Direct-drive shaft for an underwater thruster, 240 a year. Zero is the front bearing's front face; distances run toward the propeller.

- Bearings 6000 (10 × 26 × 8) at 0–8 and 88–96. The front one's inner ring must be clamped by an M4 screw and washer; it locates the shaft.
- Rotor, 12 mm bore, bonded on at 17–55.
- Lip seal for a 10 mm shaft at 101–106.
- Face seal head, same size, at 112–127; its rubber bellows grips the shaft.
- Propeller hub at 127–155, bore 9.3 mm, driven by a 3 mm cross pin at 129.5 and held by a washer and M8 lock nut, 11 mm high together.

Everything behind the rotor slides on from the propeller's end, and no edge may cut the seals. Peak torque is 1.35 N m at up to 3,000 rpm. The propeller pushes 100 N either way, and sea water at 5 MPa presses on the outer end.

The outer end runs in sea water, so the shaft is 316, turned from bar. That steel is too soft under a seal lip. The track is ground to 9.87 mm and hard-chromed to 9.97.

The diameters step down toward the propeller: 14, 10, 9.97, 9 mm, then M8. The rear bearing therefore passes the track without touching it, and the seals pass the pin hole in the thinner 9 mm seat. A 1.7 mm cone leads their lips up. The track runs on under the bellows, to 1 mm short of the hub.

The front end stops 0.3 mm inside the bearing, so the washer clamps the ring against the 12 mm shoulder and not the shaft. That joint takes 393 N from the sea plus 100 N from the propeller.

Torque is easy: 1.35 N m gives about 14 MPa in the 9 mm seat, with the pin hole taken off. Bearing seats and track are ground between centres, so they run true to each other. A square-mouthed M4 hole and a plain M8 end would give the grinder's centres no seat, so the hole's mouth has a 60° countersink 6 mm across, and the M8 end a 2 mm centre hole with a 60° mouth 4.25 mm across. The countersink takes the first 1.7 mm of the M4 thread and leaves 8.3 mm.

The model, in build123d:

```python
"""Thruster shaft. A screw in its nose clamps the front bearing's inner ring. The seals' track is hard-chromed, and runs on under the tail of the face seal's bellows.
The tail bearing passes the track untouched, and the seals pass the pin hole in the propeller's thinner seat.
z runs toward the propeller; the brief's zero, the front bearing's front face, lies at z = 48."""

import math
from build123d import *

PITCH = {2: 0.4, 2.5: 0.45, 3: 0.5, 4: 0.7, 5: 0.8, 6: 1, 8: 1.25, 10: 1.5, 11.11: 1.27, 16: 2}  # ISO 261 coarse, and 7/16-20 UNF
BEARINGS = {"6000": (10, 26, 8), "6902": (15, 28, 7), "6802": (15, 24, 5), "6800": (10, 19, 5), "626": (6, 19, 6)}  # ISO 15
CHROME = 0.05  # a seal's track is ground and drawn this much a side under its size, then hard-chromed to size and polished to Ra 0.2
STATOR_Z = 66
STATOR_L = 36
PLATE_Z = 40
PLATE_T = 8
TAIL_BEARING_Z = 136
SHAFT_D, FRONT_SEAT_D, TRACK_D, ROTOR_BORE, PROP_SEAT_D, SHAFT_END = 10, 9.99, 9.97 - 2 * CHROME, 12, 9, 216
PROP_Z = 175
PROP_L = 28
DRIVE_PIN_Z = 177.5
LIP_LEAD = 1.7
CUT = Mode.SUBTRACT
X = Vector(1, 0, 0)
FLIP = Rot(180, 0, 0)


def sin(degrees):
    return math.sin(math.radians(degrees))


def cos(degrees):
    return math.cos(math.radians(degrees))


def frame(origin, z, x=None):
    return Location(Plane(origin, x_dir=x, z_dir=z))


def cham(size):
    return "chamfer", size


def outline(corners):
    """A face through corners (x, y); cham(size) or ("round", radius) as a third entry breaks that corner."""
    spots, pieces = [Vector(c[0], c[1]) for c in corners], []
    for k, corner in enumerate(corners):
        here = spots[k]
        if len(corner) == 2:
            pieces.append([here])
            continue
        kind, size = corner[2]
        back, on = (spots[k - 1] - here).normalized(), (spots[(k + 1) % len(spots)] - here).normalized()
        half = back.get_angle(on) / 2
        run = size if kind == "chamfer" else size * cos(half) / sin(half)
        crown = [here + (back + on).normalized() * (size / sin(half) - size)] if kind == "round" else []
        pieces.append([here + back * run, *crown, here + on * run])
    edges = []
    for piece, following in zip(pieces, pieces[1:] + pieces[:1]):
        if len(piece) > 1:
            edges.append(Edge.make_three_point_arc(*piece) if len(piece) == 3 else Edge.make_line(*piece))
        if (following[0] - piece[-1]).length > 1e-6:
            edges.append(Edge.make_line(piece[-1], following[0]))
    face = Face(Wire(edges))
    return face if face.normal_at().Z > 0 else -face


def half_section(corners):
    """The face that is revolved about Z, from corners (diameter, z)."""
    return Plane.XZ * outline([(d / 2, *rest) for d, *rest in corners])


def tapped(d, depth):
    """The room of a blind tapped hole below z = 0; the core is drilled two pitches deeper."""
    core, floor = round(d - PITCH[d], 2), -depth - 2 * PITCH[d]
    return Solid.revolve(half_section([(0, 0), (d, 0), (d, -depth), (core, -depth), (core, floor), (0, floor - 0.18 * core)]), 360, Axis.Z)


PLATE_END = PLATE_Z + PLATE_T
STATOR_END = STATOR_Z + STATOR_L
FRONT_BEARING_Z = PLATE_END
LIP_Z = PLATE_END + BEARINGS["6000"][2]
PROP_END = PROP_Z + PROP_L
SHAFT_START = FRONT_BEARING_Z + 0.3
TRACK_START = TAIL_BEARING_Z + BEARINGS["6000"][2] + 1
TRACK_END = PROP_Z - 1
SHAFT_THREAD = (4, 10)
CENTRE_D, CENTRE_DEPTH, FRONT_MOUTH_D, END_MOUTH_D = 2, 4, 6, 4.25  # 60 degree centres for grinding; the front one is the M4 hole's mouth


def shaft_blank(stock=0):
    """The lathe leaves stock for grinding on the bearings' seats and the seals' track."""
    front, tail, track = (d + stock for d in (FRONT_SEAT_D, SHAFT_D, TRACK_D))
    return half_section([(0, SHAFT_START), (front, SHAFT_START, cham(0.5)), (front, LIP_Z), (ROTOR_BORE, LIP_Z, cham(0.3)),
                         (ROTOR_BORE, STATOR_END + 1), (14, STATOR_END + 1), (14, TAIL_BEARING_Z, cham(0.3)), (tail, TAIL_BEARING_Z), (tail, TRACK_START - 0.5),
                         (track, TRACK_START), (track, TRACK_END),
                         (PROP_SEAT_D, TRACK_END + LIP_LEAD), (PROP_SEAT_D, PROP_END - 3, cham(0.5)), (6.2, PROP_END - 3), (6.2, PROP_END), (8, PROP_END),
                         (8, SHAFT_END, cham(0.9)), (0, SHAFT_END)])


with BuildPart() as shaft:
    revolve(shaft_blank(), Axis.Z)
    with Locations(Pos(0, 0, SHAFT_START) * FLIP):
        add(tapped(*SHAFT_THREAD), mode=CUT)
        CounterSinkHole(CENTRE_D / 2, FRONT_MOUTH_D / 2, CENTRE_DEPTH, 60)
    with Locations((0, 0, SHAFT_END)):
        CounterSinkHole(CENTRE_D / 2, END_MOUTH_D / 2, CENTRE_DEPTH, 60)
    with Locations(frame((0, 0, DRIVE_PIN_Z), X)):
        Hole(1.5, SHAFT_D)

result = shaft.part
```
